Gear on the lower end of a toy quadcopter's rotor shaft. It also takes the rotor's lift.

- Datum: the lower end of the upright shaft, at rest.
- Shaft: 1.5 mm steel, knurled at this end. It must not turn or pull out.
- Bronze bush above: 4 mm across, 1.5 mm bore, lower face at z 7.2. In flight, gear and shaft rise 0.55 mm and the gear runs against this face with up to 0.36 N.
- Pinion: PA6, 11 teeth, module 0.3, 20°, shift +0.35, thinned 0.02 mm, 11.25 mm away, toothed from z 3.2 to 7.0.
- Wanted: about 5.8 to 1, with some backlash as made.
- Torque: 12 mN m when the motor is blocked; up to 5,100 rpm, without grease.
- Room: 11 mm radius about the shaft, below the fixed spokes of the PA6 pod that holds the bush; their underside is at z 7.2.
- Yearly need: 400,000, as light as they can be.

Acetal runs dry against both the pinion and the bronze, and moulds to small teeth. Sixty-four teeth give 5.82 to 1. A shift of -0.15 and 0.08 mm of thinning leave 0.056 mm of backlash at 11.25 mm.

- **Teeth:** 2 mm wide, from z 4 to 6, so they stay on the pinion through the 0.55 mm rise. A blocked motor loads them with only 12/9.6 = 1.3 N.
- **Web:** 1 mm thick in the middle of the rim, cut to five spokes 1.6 mm wide, because the load is small and mass counts.
- **Hub:** 3.6 mm across and 0.65 mm proud of the teeth, so in flight the toothed rim runs 0.65 mm below the bush's face.
- **Boss:** it runs 5 mm below the teeth and makes the bore 6.65 mm deep, for a long press on the knurl. The bore is 1.47 mm. Its closed end stops the shaft and takes the central gate, which helps the gear to stay round.

CAD program (CadQuery, mm):

```python
"""Main gear.

Its origin is on the axis at the teeth's lower face, 4 mm above the shaft's lower end.
Heights that end in _Z are above the floor on which the quadcopter stands.
"""

import math
import cadquery as cq

DRAFT = 1
MODULE = 0.3
GEAR_TEETH = 64
GEAR_SHIFT = -0.15
GEAR_THINNING = 0.08
DEDENDUM = 1.4  # in modules
PRESSURE_ANGLE = 20
GEAR_Z = 17.8
GEAR_FACE = 2
GEAR_WEB = 1
GEAR_RIM_R = 8.2
GEAR_HUB_D = 3.6
GEAR_BOSS = 5  # below the teeth
GEAR_SPOKES, GEAR_SPOKE_W = 5, 1.6
GEAR_WINDOW_R = (3, 7.6)
END_FLOAT = 0.55  # the gear's rise from rest to the bush, as made; the pod swells into it in damp air
SHAFT_Z = 13.8
SHAFT_D = 1.5  # the wire, knurled in the gear
KNURL_BITE = 0.03  # on the plain wire
DECK_Z = 21  # the bush's lower face, level with the underside of the pod's spokes
GEAR_HUB_H = DECK_Z - END_FLOAT - GEAR_Z


def involute_teeth(teeth, shift, thinning):
    """A spur gear's outline, with a tooth on +x."""
    angle, pitch_r = math.radians(PRESSURE_ANGLE), MODULE * teeth / 2
    base_r, tip_r, root_r = pitch_r * math.cos(angle), pitch_r + MODULE * (1 + shift), pitch_r - MODULE * (DEDENDUM - shift)
    involute = lambda r: math.tan(a := math.acos(base_r / r)) - a
    at_pitch = (MODULE * (math.pi / 2 + 2 * shift * math.tan(angle)) - thinning) / (2 * pitch_r)
    half = lambda r: at_pitch + involute(pitch_r) - involute(r)
    polar = lambda r, a: (r * math.cos(a), r * math.sin(a))
    step = 2 * math.pi / teeth
    flank = [root_r + (tip_r - root_r) * f for f in (0, 0.2, 0.55, 1)]
    outline = cq.Workplane("XY").moveTo(*polar(root_r, -half(root_r)))
    for mid in (k * step for k in range(teeth)):
        outline = (
            outline
            .spline([polar(r, mid - half(r)) for r in flank[1:]], includeCurrent=True)
            .threePointArc(polar(tip_r, mid), polar(tip_r, mid + half(tip_r)))
            .spline([polar(r, mid + half(r)) for r in flank[-2::-1]], includeCurrent=True)
            .threePointArc(polar(root_r, mid + step / 2), polar(root_r, mid + step - half(root_r)))
        )
    return outline.close()


gear = (
    involute_teeth(GEAR_TEETH, GEAR_SHIFT, GEAR_THINNING)
    .extrude(GEAR_FACE)
    .rotate((0, 0, 0), (0, 0, 1), 180 / GEAR_TEETH)
)

# the web lies in the middle of the rim
recess = cq.Workplane("XY").circle(GEAR_RIM_R).extrude((GEAR_FACE - GEAR_WEB) / 2)
gear = gear.cut(recess).cut(recess.translate((0, 0, (GEAR_FACE + GEAR_WEB) / 2)))

spokes = (
    cq.Workplane("XY")
    .polarArray((GEAR_RIM_R + GEAR_HUB_D / 2) / 2, 0, 360, GEAR_SPOKES)
    .rect(GEAR_RIM_R - GEAR_HUB_D / 2, GEAR_SPOKE_W)
    .extrude(GEAR_FACE)
)
windows = (
    cq.Workplane("XY")
    .circle(GEAR_WINDOW_R[1])
    .circle(GEAR_WINDOW_R[0])
    .extrude(GEAR_FACE)
    .cut(spokes)
    .edges("|Z")
    .fillet(0.8)
)
gear = gear.cut(windows)

hub = cq.Workplane("XY", origin=(0, 0, GEAR_FACE / 2)).circle(GEAR_HUB_D / 2).extrude(GEAR_HUB_H - GEAR_FACE / 2)
boss = (
    cq.Workplane("XY", origin=(0, 0, GEAR_FACE / 2))
    .circle(GEAR_HUB_D / 2)
    .extrude(-(GEAR_BOSS + GEAR_FACE / 2), taper=DRAFT)
)
gear = (
    gear.union(hub)
    .union(boss)
    .faces("<Z")
    .edges()
    .fillet(0.5)
    .faces(">Z")
    .workplane(origin=(0, 0, GEAR_HUB_H))
    .cskHole(SHAFT_D - KNURL_BITE, SHAFT_D + 0.3, 60, GEAR_Z + GEAR_HUB_H - SHAFT_Z)
)

result = gear
```
